In an electric nutrunner spindle, this part carries the whole reaction, 2,000 N m either way, from the gear housing to the mounting flange, and must strain enough for bonded gauges to give about 2 mV/V at that torque. Measured from its middle, each neighbour offers an internal involute spline (62 teeth, module 1, 20°) from 15.75 to 27.25 mm and a 3 mm web with a 58 mm bore from 30.25 to 33.25 mm, which must be held without end play; behind each web is a pocket at least 63 mm across, up to a bearing at 38.75 mm. A 50 mm hub turns through the middle, a 72 mm bore surrounds the outside, the room is sealed and dry, and 150 are needed a year.

The gauged section decides the rest. At 57 mm outside and 51 inside, 2,000 N m make 153 MPa of shear, a shear strain of 0.002. Gauges at 45° see half of it, and with a gauge factor of 2 a full bridge gives 2 mV/V. The bore clears the hub by 0.5 mm all round.

Stainless 420 can be hardened. The tube is turned, hobbed, hardened, then ground on pilots and bore. The spline root, 59.5 mm, stands above both the gauged section and the pilots, so the hob runs out freely at either side. Each spline engages over 9.75 mm; 64.5 kN spread over 62 flanks 1.8 mm high is about 59 MPa.

Short pilots centre the webs. They are 2.5 mm long, less than the web's 3, so a nut on the M56×1 end thread clamps the web against the spline's end. The gauged length of 35 mm leaves room for gauges and wiring.

CAD program (FreeCAD, mm):

```python
"""Torsion tube."""

import FreeCAD as App
import Part
from FreeCAD import Vector
from math import acos, cos, degrees, pi, radians, sin, tan

AFT = Vector(1, 0, 0)


def polar(r, angle):
    return r * cos(radians(angle)), r * sin(radians(angle))


class Teeth:
    """Involute teeth."""

    def __init__(self, module, count, pressure, backlash=0.05):
        self.module = module
        self.count = count
        self.pressure = pressure
        self.backlash = backlash
        self.tip = module * (count + 2)
        self.root = module * (count - 2.5)
        self.base = module * count / 2 * cos(radians(pressure))

    def half(self, r):
        """Half the angle of a tooth at radius r."""
        pressure, roll = radians(self.pressure), acos(min(self.base / r, 1))
        thick = pi / 2 - self.backlash / self.module
        return degrees(thick / self.count + tan(pressure) - pressure - tan(roll) + roll)

    def flank(self):
        """(radius, half angle of the tooth) from the inside outward."""
        low, high = self.root / 2, self.tip / 2 + 0.1 * self.module
        return [(r, self.half(r)) for r in (low, (low + high) / 2, high)]


BARREL_X = 20.5
GEAR_X = 60
SLIP = 0.03
RELIEF = 1.6
NECK_R = 2
TUBE_SPLINE = Teeth(1, 62, 20, backlash=0.02)
TUBE_X = (BARREL_X + GEAR_X) / 2
GAUGE_D = 57
TUBE_BORE = 51
TUBE_PILOT = 58
NUT_THREAD = 56
NUT_T = 5
SOCKET_DEPTH = 10.5
WEB_T = 3
GAUGE_HALF, SPLINE_HALF = 17.5, GEAR_X + SOCKET_DEPTH - TUBE_X
PILOT_HALF, TUBE_HALF = SPLINE_HALF + WEB_T - 0.5, SPLINE_HALF + WEB_T + NUT_T
EDGE = 0.3  # lead-in chamfer


def half_section():
    bore, nut, pilot = TUBE_BORE / 2, NUT_THREAD / 2, (TUBE_PILOT - SLIP) / 2
    tip, gauge = TUBE_SPLINE.tip / 2, GAUGE_D / 2
    groove = (NUT_THREAD - RELIEF) / 2

    # (x, radius) from the bore over the fore end to the neck
    fore = [
        (-TUBE_HALF + EDGE, bore),
        (-TUBE_HALF, bore + EDGE),
        (-TUBE_HALF, nut - EDGE),
        (-TUBE_HALF + EDGE, nut),
        (-PILOT_HALF - RELIEF, nut),
        (-PILOT_HALF - RELIEF, groove),
        (-PILOT_HALF, groove),
        (-PILOT_HALF, pilot - EDGE),
        (-PILOT_HALF + EDGE, pilot),
        (-SPLINE_HALF, pilot),
        (-SPLINE_HALF, tip - EDGE),
        (-SPLINE_HALF + EDGE, tip),
        (-GAUGE_HALF, tip),
        (-GAUGE_HALF, gauge + NECK_R),
    ]
    left = [Vector(x, r, 0) for x, r in fore]
    right = [Vector(-x, r, 0) for x, r in reversed(fore)]

    # round corners of the neck
    flat = GAUGE_HALF - NECK_R
    mid_x = flat + NECK_R * cos(pi / 4)
    mid_r = gauge + NECK_R * (1 - sin(pi / 4))
    a, b = Vector(-flat, gauge, 0), Vector(flat, gauge, 0)

    edges = Part.makePolygon(left).Edges
    edges.append(Part.Arc(left[-1], Vector(-mid_x, mid_r, 0), a).toShape())
    edges.append(Part.LineSegment(a, b).toShape())
    edges.append(Part.Arc(b, Vector(mid_x, mid_r, 0), right[0]).toShape())
    edges += Part.makePolygon(right).Edges
    edges.append(Part.LineSegment(right[-1], left[0]).toShape())
    return Part.Face(Part.Wire(edges))


def tooth_space(teeth, x):
    """What the hob takes away between two teeth, across the axis at x."""
    turn = 180 / teeth.count
    flank = teeth.flank()
    left = [Vector(x, *polar(r, 2 * turn - half)) for r, half in flank]
    right = [Vector(x, *polar(r, half)) for r, half in flank]
    top = Vector(x, *polar(flank[-1][0], turn))
    return Part.Face(Part.Wire([
        Part.Arc(*left).toShape(),
        Part.Arc(left[-1], top, right[-1]).toShape(),
        Part.Arc(*right[::-1]).toShape(),
        Part.LineSegment(right[0], left[0]).toShape(),
    ]))


def tooth_cutters(teeth, x0, x1):
    space = tooth_space(teeth, x0).extrude(AFT * (x1 - x0))
    return [space.rotated(Vector(0, 0, 0), AFT, 360 * k / teeth.count) for k in range(teeth.count)]


tube = half_section().revolve(Vector(0, 0, 0), AFT, 360)
# the seam of the turned faces lies in a tooth space, so no tooth is split
tube = tube.rotated(Vector(0, 0, 0), AFT, 180 / TUBE_SPLINE.count)
tube = tube.cut(
    tooth_cutters(TUBE_SPLINE, -SPLINE_HALF, -GAUGE_HALF + 1)
    + tooth_cutters(TUBE_SPLINE, GAUGE_HALF - 1, SPLINE_HALF)
)

result = tube
Part.show(result)
```
